We want a blue band round our vacuum pump, just under the joint between base and housing. It covers a step in the aluminium base and carries no load.

Measured down from the joint, the base is 127.12 mm across for the first 11.5 mm, then 131 mm. The housing above is also 131 mm across. It must seat on the base and never on the band.

A foreline stub, 27 mm across, sticks out radially with its axis 16 mm below the joint. It is screwed in after the band is on. A quarter turn from it stands the controller, 67 mm from the pump's axis.

The band lies outside the vacuum, in rooms of 5 to 40 °C, and warms with the base. Make it for 1,000 pumps a year.

The band is a plain ring of 6061, turned and then anodised blue. It expands with the aluminium base, so heat doesn't work the bond.

Its 127.2 mm bore leaves 0.04 mm per side for adhesive, and needs no screws in a 1.6 mm wall. The outside is 130.4 mm, so it stands 0.3 mm back from the base and housing and no edge sticks out.

The height is 11.3 mm in a step of 11.5 mm. The 0.2 mm left at the top keeps the housing's clamping force off the band.

A 28 mm round notch, open at the lower edge, clears the stub by 0.5 mm. The band is lowered on from above, and the stub then goes in through the notch. Above the notch 1.8 mm of height remains, which keeps the ring in one piece.

CAD program (FreeCAD, mm):

```python
"""Trim ring. Anodised trim ring, bonded on the base and notched for the stub.

Z points up from the band's lower edge, which lies 11.5 mm below the joint; the stub points to -Y.
"""

import FreeCAD as App
import Part
from FreeCAD import Vector

BASE_Z = 12
JOINT_Z = 90
BAND_H, BAND_R, BAND_BORE_R, BAND_GAP = 11.5, 65.2, 63.6, 0.2
PORT_UP = 62
STUB_L = 19
PORT_SEAT = 62
SPOT_D = 28
BASE_H = JOINT_Z - BASE_Z
FRONT = Vector(0, -1, 0)
PORT = Vector(0, -PORT_SEAT, PORT_UP)


def tube(r0, r1, z0, z1):
    outside = Part.makeCylinder(max(r0, r1), z1 - z0, Vector(0, 0, z0))
    inside = Part.makeCylinder(min(r0, r1), z1 - z0, Vector(0, 0, z0))
    return outside.cut(inside)


band = tube(BAND_BORE_R, BAND_R, 0, BAND_H - BAND_GAP)
notch_start = PORT + Vector(0, 0, BAND_H - BASE_H) - FRONT * (STUB_L / 2)
band = band.cut(Part.makeCylinder(SPOT_D / 2, STUB_L, notch_start, FRONT))

result = band
Part.show(result)
```
